- Carries the lower battery of a small racing drone. The craft lands on that battery, so this part also passes on the landing blow.
- Battery: 74 x 37 x 37 mm, 215 g, held by a 22 mm wide strap, 1.2 mm thick, that wraps round battery and part. Its middle lies 6.5 mm behind the part's centre.
- Between battery and part lies a rubber pad, 74 x 30 mm and 3 mm thick, glued to the part, with 6.6 mm holes round the heads of the four fixing screws.
- Above it, four M3 screws with 5 mm spacers join it to the frame at (±32, ±10) from its centre.
- Frame screws with 2 mm hexagon sockets sit above it at (±15.25, ±15.25). A key must reach them from below while this part stays in place.
- Landing load: 284 N, spread along the battery.
- Mass matters.
- 100 a year; dusty outdoor use.

A flat plate does this job: 74 x 37 mm, the battery's own footprint, laser-cut from 2 mm 6061-T6 and anodised. Corners of 5 mm radius are kind to hands. The strap bends round the long edges, and square ones would chafe it: the whole outline is rounded to 0.5 mm on both faces before anodising. It has no threads or fits, so nothing needs masking.

Eight 3.3 mm holes do two jobs. The outer four take the fixing screws; the inner four pass the 2 mm key to the frame screws above. The fixing screws' heads stand 1.65 mm below the plate, and the 3 mm pad keeps the battery off them. But a plain pad is in the key's way: its edges, 15 mm from the middle line, cover 1.4 mm of each key hole. The pad's designer is asked for a notch at each of the four, 4 mm wide and 2 mm deep, cut before the pad is glued on.

Three windows, 13 x 12 mm at 18 mm pitch, take out weight along the middle, where the battery needs no support. The weakest section runs through an outer window and two key holes, which leave 18.4 mm of width. The battery overhangs the rear edge by 6.5 mm, so it bears on 67.5 mm of the plate. With 284 N spread over that length and supports 64 mm apart, the moment there is about 1.65 N m. That gives 1,650 / (18.4 x 2² / 6) = 135 MPa, or 136 MPa with the edges rounded, about half of what the alloy bears before it yields.

The plate is symmetrical both ways, so it can't be fitted wrongly.

The model, in build123d:

```python
"""Battery deck."""

from math import cos, radians, sin
from build123d import *

M2, M25, M3, M5 = 2, 2.5, 3, 5
CLEAR = {M2: 2.4, M25: 2.7, M3: 3.3, M5: 5.3}
STACK = 30.5
ARM_ANGLE = 54
PLATE_T = 2
BODY_W = 37
DECK_END = 37
DECK_SCREW_X = 32
DECK_SCREW_Y = 10
DECK_EDGE = 0.5
CORNERS = {"front right": (1, -1), "front left": (1, 1), "rear left": (-1, 1), "rear right": (-1, -1)}


def arm_point(s, t=0, corner=(1, 1)):
    a = radians(ARM_ANGLE)
    return corner[0] * (STACK / 2 + s * cos(a) - t * sin(a)), corner[1] * (STACK / 2 + s * sin(a) + t * cos(a))


def both_sides(*points):
    return [(x, side * y) for x, y in points for side in (-1, 1)]


STACK_HOLES = [arm_point(0, 0, c) for c in CORNERS.values()]
DECK_HOLES = both_sides((DECK_SCREW_X, DECK_SCREW_Y), (-DECK_SCREW_X, DECK_SCREW_Y))

with BuildPart() as deck:
    with BuildSketch():
        RectangleRounded(2 * DECK_END, BODY_W, 5)
        with GridLocations(18, 0, 3, 1):
            RectangleRounded(13, 12, 3, mode=Mode.SUBTRACT)
    extrude(amount=PLATE_T)
    outline = [edge for face in deck.faces().filter_by(Axis.Z) for edge in face.outer_wire().edges()]
    fillet(outline, DECK_EDGE)  # the strap bends round the long edges
    with Locations(*DECK_HOLES, *STACK_HOLES):
        Hole(CLEAR[M3] / 2)  # a key reaches the stack screws through the inner four when an arm is changed

result = deck.part
```
